Close the front of a tailplane 2,828 mm long. It is a symmetrical surface, 460 mm from nose to rear edge, hung between two fins.

Datum: the foremost line, on the middle plane; x aft, z up. The 1 mm upper and lower skins end at x = 43, z = ±19.4. There they slope towards the middle plane by 1 in 8 going forward. A strip 16 mm wide lies under each of these joints for you to bond to. Ribs stand up to 295 mm apart and will be cut to fit your inside. The front spar, 30 mm across, is centred at x = 80.

Expect up to 0.5 kPa of suction near the nose at top speed, plus frost, sun and careless hands. Make it as light as you can; four a year.

The section is the same from end to end, so it can be a flat sheet bent round the nose. I use 1 mm hard foam, the thickness of the skins it meets. The joints are then flush, and half of each 16 mm strip is left for this part's glue.

It is laser-cut and rolled hot, in one 2,828 mm length. A joint across the nose would trip the air just where it speeds up.

From each skin the sheet carries on at the same slope, then turns through a gentle 170 mm bend at x = 24. Two 11 mm bends close the front, with less than 3 mm of flat between them. That makes a nearly round nose, which bears changes of angle well, and the tight bends stiffen the sheet between ribs.

The part is only 43 mm deep, so it stays well clear of the spar.

The part in CadQuery (millimetres):

```python
"""Tailplane leading edge."""

import math
from itertools import pairwise
import cadquery as cq

SKIN = 1
SHROUD = 18
STAB_HALF = 1414
STAB_HINGE = 340
STAB_HALF_SECTION = [(STAB_HINGE - SHROUD, 14.2, 0), (190, 24.5, 1700), (80, 24, 550), (24, 17, 170), (0, 9.5, 11)]
STAB_SEAM = (2, 0.66)


def flat(points):
    return [cq.Vector(p[0], p[1]) for p in points]


def rounded(corners, plane="XZ"):
    """Closed outline through corners (x, y, radius), joined by tangent arcs; the first corner is sharp."""
    points = flat(corners)
    outline = cq.Workplane(plane).moveTo(points[0].x, points[0].y)
    for a, b, c, (_, _, radius) in zip(points, points[1:], [*points[2:], points[0]], corners[1:]):
        if not radius:
            outline = outline.lineTo(b.x, b.y)
            continue
        back, on = (a - b).normalized(), (c - b).normalized()
        tangent = radius / math.tan(back.getAngle(on) / 2)
        start, end = b + back * tangent, b + on * tangent
        outline = outline.lineTo(start.x, start.y).tangentArcPoint((end.x, end.y), relative=False)
    return outline.close()


def inset(corners, depth):
    """The same corners, so much further inside; they run from the tail over the top and round the nose."""
    points = flat(corners)
    normals = [cq.Vector(a.y - b.y, b.x - a.x).normalized() for a, b in pairwise(points)]
    moved = [p + (m + n) * (depth / (1 + m.dot(n))) for p, m, n in zip(points, [normals[0], *normals], [*normals, normals[-1]])]
    return [(p.x, p.y, radius and radius - depth) for p, (_, _, radius) in zip(moved, corners)]


def between(a, b, share):
    return a[0] + (b[0] - a[0]) * share, a[1] + (b[1] - a[1]) * share, 0


def sheet_section(corners):
    """The section of a sheet: out along the corners and back along their inset."""
    return rounded([*corners, *inset(corners, SKIN)[::-1]])


def stab_nose_corners():
    k, share = STAB_SEAM
    upper = [between(STAB_HALF_SECTION[k], STAB_HALF_SECTION[k + 1], share), *STAB_HALF_SECTION[k + 1:]]
    return [*upper, *[(x, -z, radius) for x, z, radius in upper[::-1]]]


result = sheet_section(stab_nose_corners()).extrude(STAB_HALF, both=True)
```
